Down the outside of each thigh, this rail of a back-support exoskeleton ties the hip joint to a thigh arm and anchors a rubber cord. With the hip axis as origin, x rearward, y up and z from the rail's middle plane, it hinges on a 6 mm pin along x at y = -50, round a tongue from x = -11.4 to 0.4 with a 1 mm bush flange on each side, whose facets must land on the rail at y = -59 to stop the swing; the cord's fork, 8.4 mm wide inside, pulls upward with 630 N on a 6 mm pin at (40, -241), the arm is held by two M4 screws at (-7, -217) and (-7, -235) and adds a 108 N push and 9 N m of twist about y, and the covers need passages for 2.9 mm screws at (-7, -85) and (-7, -180). The covers leave 7.8 mm towards the body from the middle plane; 1,000 are needed a year, for left and right.

The cord pulls 47 mm behind the rail's centre line, so bending and twist settle the section, not compression. I mill it from 7075-T6, 20 × 12 mm, and anodise it. But for the lead-in of the cord pin's bore it is symmetrical about its middle plane, and it turns over for the other leg.

Two windows 10 mm wide lighten it. Beside them about 24 N m of bending gives 34 MPa. The arm's twist bends the two 5 mm legs out of plane and adds up to 90, still moderate for this alloy.

At the top, a fork 14 mm wide takes tongue and flanges, 13.8 mm together, between cheeks of 4.5 mm. Its floor is flat at y = -59; round reliefs in the corners let the tongue's facets land flat, on 7.6 mm of their 11.8 mm width.

At the foot, a toe reaches back to the cord's pin. It is 28 mm high at its root and tapers to about 12.3 mm at x = 20, where 630 N over 20 mm gives 41 MPa. From x = 29 it is thinned to 8 mm for the cord's fork.

The model, in CadQuery:

```python
"""Thigh rail. Its middle plane, the brief's z = 0, lies here at z = -24."""

import cadquery as cq

PRESS = 0.02
LEAD_IN = 0.3
MID = -24  # the rail's middle plane
LEVER_T = 8
LEVER_TIP = 6.5
ANCHOR_EYE = (40, -241)
ABDUCT_Y = -50
TONGUE_X = (-11.4, 0.4)
PIN_D = 6
FORK_RELIEF = 1.6
RAIL_X, RAIL_T, RAIL_END, FORK_X, FORK_GAP, FORK_FLOOR = (-17, 3), 12, -241, 6, 14, -59
RAIL_WINDOWS, RAIL_WINDOW_W = ((-94, -128), (-134, -168)), 10
TOE_ROOT, TOE_BEND, TOE_X = -216, 20, 29  # the toe leaves the rail, runs level, and is thinned for the cord's fork
RAIL_BOSSES = [(-7, -85), (-7, -180)]
ARM_Y = -226
ARM_SCREWS = (-9, 9)

LEVER_Z = (MID - LEVER_T / 2, MID + LEVER_T / 2)
FORK = (sum(TONGUE_X) / 2 - FORK_GAP / 2, sum(TONGUE_X) / 2 + FORK_GAP / 2)
RAIL_Z, RAIL_MID = (MID - RAIL_T / 2, MID + RAIL_T / 2), sum(RAIL_X) / 2

base = cq.Workplane("XY", origin=(0, 0, RAIL_Z[0]))
top = cq.Workplane("XY", origin=(0, 0, RAIL_Z[1]))
lever_top = cq.Workplane("XY", origin=(0, 0, LEVER_Z[1]))
abduct = cq.Workplane("YZ", origin=(RAIL_X[0], ABDUCT_Y, MID))

# (x, y) or (x, y, corner radius)
x, y = ANCHOR_EYE
toe = [(RAIL_X[1], RAIL_END - 3), (x, y - LEVER_TIP), (x, y + LEVER_TIP), (TOE_BEND, y + LEVER_TIP, 12), (RAIL_X[1], TOE_ROOT, 12)]
outline = [(RAIL_X[0], ABDUCT_Y), (RAIL_X[0], RAIL_END, 2), *toe, (RAIL_X[1], -80, 20), (FORK_X, -68, 20), (FORK_X, ABDUCT_Y)]

rail = base.polyline([c[:2] for c in outline]).close().extrude(RAIL_T)
for cx, cy, radius in (c for c in outline if len(c) > 2):
    rail = rail.edges(cq.selectors.NearestToPointSelector((cx, cy, MID))).fillet(radius)

rail = rail.union(base.pushPoints([ANCHOR_EYE]).circle(LEVER_TIP).extrude(RAIL_T))
rail = rail.union(abduct.circle(RAIL_T / 2).extrude(FORK_X - RAIL_X[0]))

# toe cheeks
cheek = cq.Workplane("XY").box(
    ANCHOR_EYE[0] + 20 - TOE_X, TOE_ROOT - (RAIL_END - 20), (RAIL_T - LEVER_T) / 2, centered=False
)
for z in (RAIL_Z[0], LEVER_Z[1]):
    rail = rail.cut(cheek.translate((TOE_X, RAIL_END - 20, z)))

# anchor pin's bore with a lead-in
rail = (
    rail.copyWorkplane(lever_top)
    .pushPoints([ANCHOR_EYE])
    .cskHole(PIN_D - PRESS, PIN_D - PRESS + 2 * LEAD_IN, 90)
)

# fork
rail = rail.cut(
    cq.Workplane("XY")
    .box(FORK_GAP, -FORK_FLOOR, RAIL_T, centered=False)
    .translate((FORK[0], FORK_FLOOR, RAIL_Z[0]))
)
reliefs = [(FORK[0] + FORK_RELIEF, FORK_FLOOR), (FORK[1] - FORK_RELIEF, FORK_FLOOR)]
rail = rail.cut(base.pushPoints(reliefs).circle(FORK_RELIEF).extrude(RAIL_T))  # so that the tongue lands on a flat floor
rail = rail.cut(abduct.circle((PIN_D - PRESS) / 2).extrude(FORK_X - RAIL_X[0]))

# windows
for high, low in RAIL_WINDOWS:
    window = (
        cq.Workplane("XY", origin=(RAIL_MID, (high + low) / 2, MID))
        .box(RAIL_WINDOW_W, high - low, RAIL_T)
        .edges("|Z")
        .fillet(4)
    )
    rail = rail.cut(window)

# screw holes
rail = rail.copyWorkplane(top).pushPoints(RAIL_BOSSES).hole(3.4)
rail = rail.copyWorkplane(top).pushPoints([(RAIL_MID, ARM_Y + s) for s in ARM_SCREWS]).hole(4)

result = rail
```
